A robot's shoulder has two open cheeks, mirror images of each other: one holds a belt drive, the other a moving harness. I would like a single cover that fits both, so 3,000 a year for 1,500 arms.

The datum is the pivot's axis on the cheek's flat rim; x runs along the cheek. The rim's outline is symmetrical about x: 59.6 mm radius round the pivot, a waist 87 mm wide at x = 54, 101 mm wide at x = 88, and 47.1 mm radius round x = 120. M4 threads are at x = 0, 51 mm either side, and at x = 120, 41.5 mm either side. Inside, a motor shaft at x = 113 stands 8 mm above the rim, the pulley 7 mm and the harness up to 9 mm. The arm's width limit leaves 25 mm above the rim. People work beside it, so no sharp edges; V-0 flame rating.

Because the rim is symmetrical about its long axis, a cover with the same symmetry fits either cheek, and one mould makes both.

It is a shell of ABS V0, 14 mm high with a 2.5 mm wall. That leaves 11.5 mm inside, 2.5 mm more than the harness needs, and stays well within the 25 mm allowed. The outline matches the rim. The sides lean in at 30°, which gives ample draft, and the upper edge is rounded by 4.5 mm so that nobody catches on it.

The four M4 screws sit in pockets with 3 mm floors, open through the side wall. The heads stay well below the top, and the pockets draw straight out of the mould. They leave 1.6 mm round each head. With half of that, the pair at x = 120 would end 0.15 mm short of the flat top, and the radius round their mouths would have to straddle its border.

With sloping sides there is no upright face for an edge gate. A small land on the rim, 7.6 mm wide and 1.5 mm high, provides one and keeps the gate's mark off the seat.

The pockets cut through the rounded upper edge, and would leave square edges round their mouths; a plain land would have square edges too. So each mouth has a radius of 0.5 mm all the way round, and the land's top and side edges have 0.3 mm. The foot of each pocket's wall is rounded by 1 mm, which lets the mouth's radius pass from wall to floor without a corner. The land's size allows for its radii: the gate keeps a flat face of 7 by 1.2 mm, and its cut stays clear of the rounded edges.

CAD program (CadQuery, mm):

```python
"""Shoulder cover."""

from math import acos, atan2, cos, radians, sin, tan
import cadquery as cq

COVER_WALL = 2.5
WELL_DRAFT = 2
EDGE_GATE = (7, 1.2)  # width and height of its flat face; the sloping side covers have a land for it on their rim
LAND_EDGE = 0.3  # the radius of the land's edges, which adds to its size
POCKET_PLAY, POCKET_FOOT, POCKET_MOUTH = 1.5, 1, 0.5  # room round a screw's head; radii at the foot of the pocket's wall and round its mouth
CLEARANCE = {3: 3.4, 4: 4.5, 5: 5.5, 6: 6.6, 8: 9, 10: 11}
HEAD = {3: 5.5, 4: 7, 5: 8.5, 6: 10, 8: 13, 10: 16}  # ISO 4762
COVER_HEIGHT = 14
SHOULDER_CHEEK = [(0, 0, 60), (54, -74, -30), (88, -11, 40), (120, 0, 47.5), (88, 11, 40), (54, 74, -30)]
SHOULDER_SCREWS = [(0, 51, 90), (0, -51, -90), (120, 41.5, 85), (120, -41.5, -85)]
RIM_INSET = 0.4


def wrap(circles, inset=0):
    """Tangent lines and arcs, anticlockwise round circles (x, y, r); a negative radius is a hollow."""
    rounds = [(cq.Vector(x, y), r - inset) for x, y, r in circles]
    spans = []
    for (a, ra), (b, rb) in zip(rounds, rounds[1:] + rounds[:1]):
        way = b - a
        angle = atan2(way.y, way.x) - acos((ra - rb) / way.Length)
        out = cq.Vector(cos(angle), sin(angle))
        spans.append((a + out * ra, b + out * rb))
    sketch = cq.Workplane("XY").moveTo(spans[0][0].x, spans[0][0].y)
    for (_, end), (following, _) in zip(spans, spans[1:] + spans[:1]):
        sketch = sketch.lineTo(end.x, end.y).tangentArcPoint((following.x, following.y), relative=False)
    return sketch.close()


def tongue(screw, r, top, floor, reach=30):
    """A round-ended tongue from a screw (x, y, heading) out through the nearest wall; it narrows toward the floor."""
    x, y, heading = screw
    return (
        cq.Workplane("XY")
        .transformed(offset=(x, y, top), rotate=(0, 0, heading))
        .center(reach / 2, 0)
        .slot2D(reach + 2 * r, 2 * r)
        .extrude(floor - top, taper=WELL_DRAFT)
    )


def creases(body):
    """The edges above the rim at which two faces meet at an angle."""
    solid = body.val()

    def is_crease(edge):
        middle = edge.positionAt(0.5)
        ways = [face.normalAt(middle) for face in edge.ancestors(solid, "Face").Faces()]
        return middle.z > 0.01 and ways[0].getAngle(ways[-1]) > radians(20)

    return body.edges().filter(is_crease)


def screw_pocket(screw, r, top, floor):
    """The hollow over a screw, its wall rounded into the floor so that the mouth has no corner."""
    return tongue(screw, r, top, floor).faces("<Z").edges().fillet(POCKET_FOOT)


def rounded_land(outer, inner):
    """The gate's land between two levels of y; only its lower edges, on the seat, stay square."""
    wide, high = EDGE_GATE[0] + 2 * LAND_EDGE, EDGE_GATE[1] + LAND_EDGE
    return (
        cq.Workplane("XY")
        .box(wide, inner - outer, high, centered=(True, False, False))
        .translate((0, outer, 0))
        .edges("|Z or >Z")
        .fillet(LAND_EDGE)
    )


def skin(inset):
    """The cover's outer or inner body."""
    return (
        wrap(SHOULDER_CHEEK, RIM_INSET + inset / cos(radians(30)))
        .extrude(COVER_HEIGHT - inset, taper=30)
        .faces(">Z")
        .edges()
        .fillet(4.5 - inset)
    )


def moulded_cover(screws, m, wall, height):
    """A shell of even wall with a pocket for each screw, its inside corners rounded by half the wall."""
    pocket_r = HEAD[m] / 2 + POCKET_PLAY + height * tan(radians(WELL_DRAFT))

    room = skin(wall)
    for screw in screws:
        room = room.cut(tongue(screw, pocket_r + wall - 0.5, height, 0))
    room = creases(room).fillet(wall / 2)

    cover = skin(0)
    for screw in screws:
        cover = cover.cut(screw_pocket(screw, pocket_r, height, m - 1))
    cover = creases(cover).fillet(POCKET_MOUTH)  # until the room is cut, the mouths are the only creases
    cover = cover.cut(room)

    holes = cq.Workplane("XY").pushPoints([(x, y) for x, y, _ in screws]).circle(CLEARANCE[m] / 2).extrude(m)
    edge = RIM_INSET - SHOULDER_CHEEK[0][2]
    return cover.cut(holes).union(rounded_land(edge - 0.05, edge + wall))


result = moulded_cover(SHOULDER_SCREWS, 4, COVER_WALL, COVER_HEIGHT)
```
